A floor-cleaning robot rests its nose on one caster under a folded bridge. This part leads the caster's load sideways to the chassis's stiff side flanges. Distances are from the robot's centre line and down from the chassis plate's underside.

- The chassis plate is 3 mm steel, with a slot 16.4 mm long (across the robot) and 3.4 wide at 196 mm each side. Its side flanges stand at 230 and begin 15 mm behind this part.
- The bridge's two 3 mm legs end against the front face, outer faces at 60 each side.
- Two 3 mm braces meet the rear face at 52.5 to 55.5 each side, 40 deep.
- Cables cross directly under the plate, centred at 0, 92 and 154 to the right; they need 50, 45 and 30 mm of width and 25 of depth.
- Worst load: the whole loaded robot on the caster, 680 N upward, shared by the legs.
- Splashed with dirty water. 2,000 a year.

The load enters at two legs and leaves near the flanges, so this is a beam in bending, and a flat plate on edge does the job. I laser-cut it from 3 mm S235 and weld it to chassis, bridge and braces; powder coat covers them together.

It is 54 mm deep. The three cable openings are notches from the upper edge, 30 deep with 10 mm corners, which leaves 24 mm below them. Each leg brings 340 N at about 171 mm from its flange: 58 N m on 3 × 24²/6 = 288 mm³, or about 200 MPa. That is under the yield of 235 without counting the chassis plate welded above.

The notches stop at 34 and start again at 64, so full depth remains where legs and braces are welded. Toward the ends the moment fades, and the plate tapers to 24 mm. Two tongues fit the chassis slots and set its place before welding; they are 2.6 high and stay below the plate's upper face.

The model, in FreeCAD:

```python
"""Cross member. Leads the caster's load out to the chassis's flanges. Origin in the middle of its upper edge."""

import FreeCAD as App
import Part
from FreeCAD import Vector

PLATE_T = 3
BEAM_HALF = 220
BEAM_DEEP = 54
BEAM_TENON_Y = 196
BEAM_WAYS, BEAM_WAY_DEEP = ((-34, 34), (64, 120), (136, 172)), 30
TENON = 16


def prism(corners, height, rounded, r):
    """A polygon on the XY plane, drawn up to height. rounded: the numbers of the corners with radius r."""
    points = [Vector(x, y, 0) for x, y in corners]
    solid = Part.Face(Part.makePolygon(points + points[:1])).extrude(Vector(0, 0, height))
    middles = [points[k] + Vector(0, 0, height / 2) for k in rounded]
    edges = [e for e in solid.Edges if any(e.CenterOfMass.distanceToPoint(m) < 0.01 for m in middles)]
    return solid.makeFillet(r, edges)


def window(us, vs, height, r):
    """The body of an opening with round corners."""
    return prism([(us[0], vs[0]), (us[1], vs[0]), (us[1], vs[1]), (us[0], vs[1])], height, range(4), r)


def tenon(x, foot, way):
    """The corners of a tongue on a welded plate's edge."""
    return [(x + way * TENON / 2, foot), (x + way * TENON / 2, foot + way * (PLATE_T - 0.4)), (x - way * TENON / 2, foot + way * (PLATE_T - 0.4)), (x - way * TENON / 2, foot)]


half, knee = BEAM_HALF, BEAM_WAYS[-1][1] + 8
outline = [(-half, -24), (-knee, -BEAM_DEEP), (knee, -BEAM_DEEP), (half, -24), (half, 0), *tenon(BEAM_TENON_Y, 0, 1), *tenon(-BEAM_TENON_Y, 0, 1), (-half, 0)]
beam = prism(outline, PLATE_T, range(4), 8)
for way in BEAM_WAYS:  # for the leads of the drop sensors and the side brush
    beam = beam.cut(window(way, (-BEAM_WAY_DEEP, 20), PLATE_T, 10))

result = beam
Part.show(result)
```
